Four of these squeeze a transformer's core and hold its three coils endwise: front and rear, top and bottom. Datum: the middle of the core's length, on its insulated face, level with the tie-strap bolts. "Up" means toward the coils.

- The yoke behind is 539 mm long, its sheets shift by 6 mm, and it may not be pierced.
- Tie straps: M10 at x = ±356.
- 45 mm down, 45 mm out: rubber mounts with 23 mm bushes at x = ±324; M10 for feet at 0 and ±222; M10 for earthing at -111 or -222.
- 45 mm up, 45 mm out: M10 brackets at ±324; 5 mm locating pins 65 mm each side of 0 and ±222; sliding tenons 10 x 30 mm at ±111.
- Each pin's place presses with 900 N, and up to 1,700 N in a short circuit.
- At the top front, live leads run outward 70 mm up, then stand 126 mm out; keep 25 mm away.
- 2,400 a year.

The interfaces lie on two levels 90 mm apart, so a channel joins them directly. I bend it from 5 mm S235, laser cut with all its holes, and paint it, but mask the faces where straps, feet, brackets and earthing bolt on: they earth the core and must stay bare. One shape carries every hole and serves all four places.

It is 742 mm long, to reach 15 mm past the strap bolts. The 80 mm flanges back the pressed places and stay 46 mm from the upright leads, but only about 25 mm from the level ones, with nothing to spare. Clamp bolts go at x = ±288, beside the yoke, in pairs 36 mm apart.

Six loads of 900 N between the straps give about 460 N m at the tenon slots. With the slot and the earthing hole opposite taken out, the section modulus is about 24,500 mm³, so bending stress along the clamp is 19 MPa, and at most 36 MPa in a short circuit. Twist adds to this, and the web leans on yoke and bolts to resist it. The pressed flange itself is stressed most: 900 N at 40 mm from the web, borne by about 90 mm of its length, gives 96 MPa at its root, and 181 MPa in a short circuit, against a yield point of 235 MPa. The tenon slots have 3 mm of play lengthwise and 0.3 mm across.

CAD program (build123d, mm):

```python
"""Core clamp. As the lower front clamp. Origin: the middle of the web's back; the flanges point to -y."""

from build123d import *

WIDTH = 762
FRAME_T = 2
PLATE_T = 5
BEARER_W = 110
FLOOR_W = WIDTH - 2 * (FRAME_T + BEARER_W)
BEARER_X = (FLOOR_W + BEARER_W) / 2
LEG_W = 95
STACK = 130
WINDOW_W = 127
CLAMP_L = 742
CLAMP_H = 90
CLAMP_FLANGE = 80
CLAMP_BOLT_X, CLAMP_BOLT_PITCH, FLANGE_HOLE_OUT, MOUNT_HOLE = 288, 36, 45, 23  # the bolts pass beside the yoke and take only 10 N m, or the clamps would bow
STRAP_X = 356
LEG_PITCH = LEG_W + WINDOW_W
LEG_X = (-LEG_PITCH, 0, LEG_PITCH)
TUBE_PLAY, TUBE_R, TUBE_T, BARRIER_T = 1.5, 3, 2, 2
LV_PACKS, HV_PACKS = (10.5, 10.5), (7, 14)  # the build inside and outside each winding's own duct
DUCT = 10
WRAP_T = 1  # resin-bonded glass tape, round each coil and on the LV leads
WEDGE_T = 3
BLOCK_X = 65
PIN_HOLE = 6


def grown(ring, build):
    """A coil's outline (half width, reach to front and rear, corner radius) after one more build."""
    return tuple(size + build for size in ring)


def ducted(ring):
    """The outline over a row of sticks at front and rear. In the core's windows the turns lie close."""
    return ring[0], ring[1] + DUCT, ring[2]  # one arc from the last stick to the side


TUBE_IN = (LEG_W / 2 + TUBE_PLAY, STACK / 2 + WEDGE_T, TUBE_R)
TUBE_OUT = grown(TUBE_IN, TUBE_T)
LV_IN = ducted(TUBE_OUT)
LV_DUCT = grown(LV_IN, LV_PACKS[0])
LV_OUT = grown(ducted(LV_DUCT), LV_PACKS[1])
BARRIER_IN = grown(LV_OUT, DUCT)
HV_IN = grown(BARRIER_IN, BARRIER_T)
HV_DUCT = grown(HV_IN, HV_PACKS[0])
HV_OUT = grown(ducted(HV_DUCT), HV_PACKS[1])
COIL_OUT = grown(HV_OUT, WRAP_T)
PHASE_GAP = LEG_PITCH - 2 * COIL_OUT[0]
TENON_W = 30
TENON_PLAY = (3, 0.3)
CLEARANCE = {6: 6.6, 8: 9, 10: 11, 12: 13.5}
HANGING = (Align.CENTER, Align.CENTER, Align.MAX)


def bent_section(middle, thickness, radius=None):
    """The section of a bent sheet or bar, from the corners of its middle line and its inside radius."""
    with BuildSketch() as section:
        with BuildLine():
            FilletPolyline(*middle, radius=(radius or thickness) + thickness / 2)
        trace(line_width=thickness)
    return section.sketch


def channel_section(width, flange, thickness):
    """A channel with the middle of its back at the origin and its flanges toward +x."""
    half = (width - thickness) / 2
    return bent_section([(flange, -half), (thickness / 2, -half), (thickness / 2, half), (flange, half)], thickness)


with BuildPart() as clamp:
    with BuildSketch(Plane.YZ):
        add(channel_section(CLAMP_H, CLAMP_FLANGE, PLATE_T), rotation=180)
    extrude(amount=CLAMP_L / 2, both=True)
    with Locations(Plane.XZ):
        with GridLocations(2 * CLAMP_BOLT_X, CLAMP_BOLT_PITCH, 2, 2):
            Hole(CLEARANCE[12] / 2)
        with GridLocations(2 * STRAP_X, 0, 2, 1):
            Hole(CLEARANCE[10] / 2)
    with Locations((0, -FLANGE_HOLE_OUT, -CLAMP_H / 2)):  # outer flange: mounts, then feet and earthing
        with GridLocations(2 * BEARER_X, 0, 2, 1):
            Hole(MOUNT_HOLE / 2, 2 * PLATE_T)
        with GridLocations(LEG_PITCH / 2, 0, 2 * len(LEG_X) - 1, 1):
            Hole(CLEARANCE[10] / 2, 2 * PLATE_T)
    with Locations((0, -FLANGE_HOLE_OUT, CLAMP_H / 2)):  # flange next to the coils: board brackets, the blocks' pins, the lead supports' tenons
        with GridLocations(2 * BEARER_X, 0, 2, 1):
            Hole(CLEARANCE[10] / 2, 2 * PLATE_T)
        with GridLocations(LEG_PITCH, 0, len(LEG_X), 1):
            with GridLocations(2 * BLOCK_X, 0, 2, 1):
                Hole(PIN_HOLE / 2, 2 * PLATE_T)
        with GridLocations(LEG_PITCH, 0, 2, 1):
            Box(PHASE_GAP + TENON_PLAY[0], TENON_W + TENON_PLAY[1], PLATE_T, align=HANGING, mode=Mode.SUBTRACT)

result = clamp.part
```
